Design the right aileron of a survey drone with a 1.95 m span. Sizes in mm; x aft from the nose, y outward from the centre line, z up from the belly.
- It completes a NACA 4412 wing with its leading edge at x 374 and z 130, and a chord of 285 at y 557, falling to 256 at y 908. Those are the aileron's ends.
- Hinge line at x 578, 2 below the upper skin. Four bought point hinges at y 575, 663, 802 and 890, each with a barbed leg 20 long and 3.1 thick for the aileron.
- Travel 22° up and 28° down without touching the wing, whose edge stands 0.7 ahead of the hinge line, and 1.2 off each end of the aileron.
- A control horn at y 687, centred 19 behind the hinge line: foot 15 × 12, seated 11.6 below the line, with two 2.2 screws 7 apart and a backplate on the upper side.
- The pushrod pulls with up to 20 N.
- Low mass, to keep the servo's work small. 2,000 a year.

Low mass and an aerofoil shape point to moulded foam, in one solid piece: the aileron is only 81 mm deep at its inner end and 51 mm at the outer.

The nose is bevelled to make room for the travel. Below the hinge line it slopes at 31°, three more than the downward travel. Above it only 2 mm of foam stands, so 14° is enough: at 22° up the top corner moves forward by about 0.8 mm, from 1.2 mm behind the line to 0.4 mm behind it.

The hinge line lies close under the skin, where a level hole would break out. The four holes, 3.2 mm wide and 21 mm deep, are therefore drilled dipping 22° into the thicker foam.

Foam can't hold a screw against 20 N, so the horn clamps through it. Recesses for foot and backplate leave 9 mm of foam between them, with two 2.4 mm clearance holes.

The model, in build123d:

```python
"""Aileron right."""

import math
from functools import cache
from build123d import *

WING_X, WING_Z, THICKNESS, CAMBER, TRAILING = 374, 130, 0.12, 0.04, 2.4
ROOT_CHORD, TIP_CHORD, TIP_RAKE, TIP_CORNER = 316, 253, 95, 22
JOINT_Y = 115
TAPER_Y = 185
TIP_Y = 938
HALF_SPAN = 976
AILERON_X, AILERON_Y, AILERON_HORN_Y = 578, (557, 908), 687
AILERON_HINGES, OPEN_HINGES = (575, 663, 802, 890), (663, 802)
GAP, BEVEL = 0.7, 31
HINGE, HINGE_HOLE = (20, 3.1), (21, 3.2)  # length and diameter of a barbed point hinge's leg, and of the hole that it is glued into
HORN_AT = 19
HORN_FOOT = (15, 12, 3)
HORN_GRIP = 9
HORN_SCREW_Y = 3.5
AILERON_SEAT = 11.6


def ordinate(turn, chord, thick, camber):
    """A point of a NACA four-digit section; turn runs from 1 (trailing edge, above) over 0 (nose) to -1."""
    s = turn * turn
    half = 5 * thick * (0.2969 * abs(turn) - 0.126 * s - 0.3516 * s ** 2 + 0.2843 * s ** 3 - 0.1036 * s ** 4) + min(TRAILING, thick / 2) / 2 * s
    mean = camber * (1 - ((s - 0.4) / (0.4 if s < 0.4 else 0.6)) ** 2)
    return Vector(chord * s, mean + math.copysign(half, turn))


def aerofoil(chord, thick, camber=0, end=1):
    """Points and outward normals round a section, as far aft as the share end of its chord."""
    turns = [math.sqrt(end) * k / 10 for k in range(10, -11, -1)]
    ways = [(ordinate(t + 0.001, chord, thick, camber) - ordinate(t - 0.001, chord, thick, camber)).normalized() for t in turns]
    return [(ordinate(t, chord, thick, camber), Vector(-w.Y, w.X)) for t, w in zip(turns, ways)]


def ring(points):
    """A section's outline: one spline round the nose, and the blunt trailing edge."""
    return Wire([Edge.make_spline([Vector(p) for p in points], parameters=list(range(len(points)))), Edge.make_line(points[-1], points[0])])


def chord_at(y):
    return ROOT_CHORD - (ROOT_CHORD - TIP_CHORD) * max(y - TAPER_Y, 0) / (TIP_Y - TAPER_Y)


def wing_skin(x, y, side):
    """The height of the wing's upper (1) or lower (-1) skin."""
    chord = chord_at(y)
    return WING_Z + ordinate(side * math.sqrt((x - WING_X) / chord), chord, THICKNESS * chord, CAMBER * chord).Y


def wing_ring(y, inset=0, end_x=None):
    chord = chord_at(y)
    points = [p - n * inset for p, n in aerofoil(chord, THICKNESS * chord, CAMBER * chord, (end_x - WING_X) / chord if end_x else 1)]
    return ring([(WING_X + p.X, y, WING_Z + p.Y) for p in points])


def rounding(count=7):
    """Steps round a tip: how far out."""
    turns = [math.radians(84) * k / (count - 1) for k in range(count)]
    return [(math.sin(t) / math.sin(turns[-1]), math.cos(t)) for t in turns]


@cache
def wing_panel():
    tip = []
    for out, full in rounding():
        nose, chord = WING_X + TIP_RAKE * (1 - full), TIP_CHORD - (TIP_RAKE + TIP_CORNER) * (1 - full) - 3 * out
        tip.append(ring([(nose + p.X, TIP_Y + (HALF_SPAN - TIP_Y) * out, WING_Z + p.Y) for p, _ in aerofoil(chord, THICKNESS * TIP_CHORD * full, CAMBER * TIP_CHORD * full)]))
    return Solid.make_loft([wing_ring(y) for y in (JOINT_Y, TAPER_Y, TIP_Y)], ruled=True).fuse(Solid.make_loft(tip))


def about(middle, size):
    return middle - size / 2, middle + size / 2


def rod(start, end, d):
    way = Vector(end) - Vector(start)
    return Solid.make_cylinder(d / 2, way.length, Plane(start, z_dir=way))


def fore_aft(x, z, d, y=0):
    return rod((x[0], y, z), (x[1], y, z), d)


def rectangle(u, v):
    return [(u[0], v[0]), (u[1], v[0]), (u[1], v[1]), (u[0], v[1])]


def prism(plane, outline, depth, radius=0, grow=0, taper=0):
    """An outline with rounded corners, extruded from the plane."""
    turning = sum(a[0] * b[1] - a[1] * b[0] for a, b in zip(outline, [*outline[1:], outline[0]]))
    with BuildPart() as feature:
        with BuildSketch(plane) as sketch:
            Polygon(*(outline if turning > 0 else outline[::-1]), align=None)
            if grow:
                offset(amount=grow, kind=Kind.INTERSECTION)
            if radius:
                fillet(sketch.vertices(), radius)
        extrude(amount=depth, taper=taper)
    return feature.part.solid()


def sideways(outline, y, **shape):
    """A side view, drawn from the first y to the second."""
    return prism(Plane.XZ.offset(-y[0]), outline, y[0] - y[1], **shape)


def upward(outline, z, **shape):
    """A plan, drawn from the first height to the second."""
    return prism(Plane.XY.offset(z[0]), outline, z[1] - z[0], **shape)


def hinge_height(y):
    return wing_skin(AILERON_X, y, 1) - 2


def aileron_frame(side=1):
    """On the hinge line at the horn: x aft, y along the hinge, z away from the horn."""
    a, b = (Vector(AILERON_X, side * y, hinge_height(y)) for y in AILERON_Y)
    origin = a + (b - a) * ((AILERON_HORN_Y - AILERON_Y[0]) / (AILERON_Y[1] - AILERON_Y[0]))
    return Location(Plane(origin, x_dir=(1, 0, 0), z_dir=Vector(1, 0, 0).cross((b - a) * side)))


def hinge_legs(frame, places, fixed=180, moving=0):
    """Each point hinge's fixed and moving leg: the pin lies along y, and a leg along x is dipped by its angle."""
    return [tuple(frame * Pos(0, y, 0) * Rot(0, angle, 0) for angle in (fixed, moving)) for y in places]


AILERON_LEGS = {side: hinge_legs(aileron_frame(side), [side * (y - AILERON_HORN_Y) for y in AILERON_HINGES], 165, 22) for side in (1, -1)}
MOVING = 1


def hinge_holes(hinges, leg):
    return [legs[leg] * fore_aft((-HINGE_HOLE[1], HINGE_HOLE[0]), 0, HINGE_HOLE[1]) for legs in hinges]


def bevelled(y, upper=BEVEL):
    """The wedge that holds a control surface: its nose is bevelled from the hinge line."""
    return sideways([(GAP + 30 * math.tan(math.radians(upper)), 30), (GAP, 0), (GAP + 30 * math.tan(math.radians(BEVEL)), -30), (150, -30), (150, 30)], y)


def horn_pockets(seat):
    """On the horn's side: the foot's recess and the screw holes. On the other: the backplate's recess."""
    x, y = about(HORN_AT, HORN_FOOT[0] + 0.4), about(0, HORN_FOOT[1] + 0.4)
    holes = [rod((HORN_AT, v, -seat - 1), (HORN_AT, v, HORN_GRIP - seat + 1), 2.4) for v in (HORN_SCREW_Y, -HORN_SCREW_Y)]
    return [upward(rectangle((0, x[1]), y), (-seat, -seat - 12), taper=-3), *holes], upward(rectangle(x, y), (HORN_GRIP - seat, HORN_GRIP - seat + 8), taper=-3)


def aileron_span(gap=0):
    return AILERON_Y[0] - AILERON_HORN_Y - gap, AILERON_Y[1] - AILERON_HORN_Y + gap


def hinge_marks():
    """Over the two middle hinges the knuckle lies open, and a fine line marks its legs."""
    marks = []
    for y in OPEN_HINGES:
        floor = [(x, wing_skin(x, y, 1) - 0.4) for x in (AILERON_X - HINGE[0], AILERON_X, AILERON_X + HINGE[0])]
        marks += [sideways([*floor, *((x, z + 3) for x, z in (floor[-1], floor[0]))], about(y, 2)), Solid.make_cylinder(2.5, 6, Plane((AILERON_X, y, hinge_height(y))))]
    return marks


@cache
def aileron_blank():
    with BuildPart() as blank:
        add(wing_panel() & aileron_frame() * bevelled(aileron_span(), 14))
        for pocket in (*hinge_marks(), aileron_frame() * horn_pockets(AILERON_SEAT)[1]):
            add(pocket, mode=Mode.SUBTRACT)
    return blank.part


def aileron_pockets():
    return [aileron_frame() * pocket for pocket in horn_pockets(AILERON_SEAT)[0]]


blank = aileron_blank()
pockets = [*aileron_pockets(), *hinge_holes(AILERON_LEGS[1], MOVING)]
extras = ()

with BuildPart() as piece:
    add(blank)
    if pockets := list(pockets):
        add(pockets, mode=Mode.SUBTRACT)
    if extras:
        add(extras)

result = piece.part
```
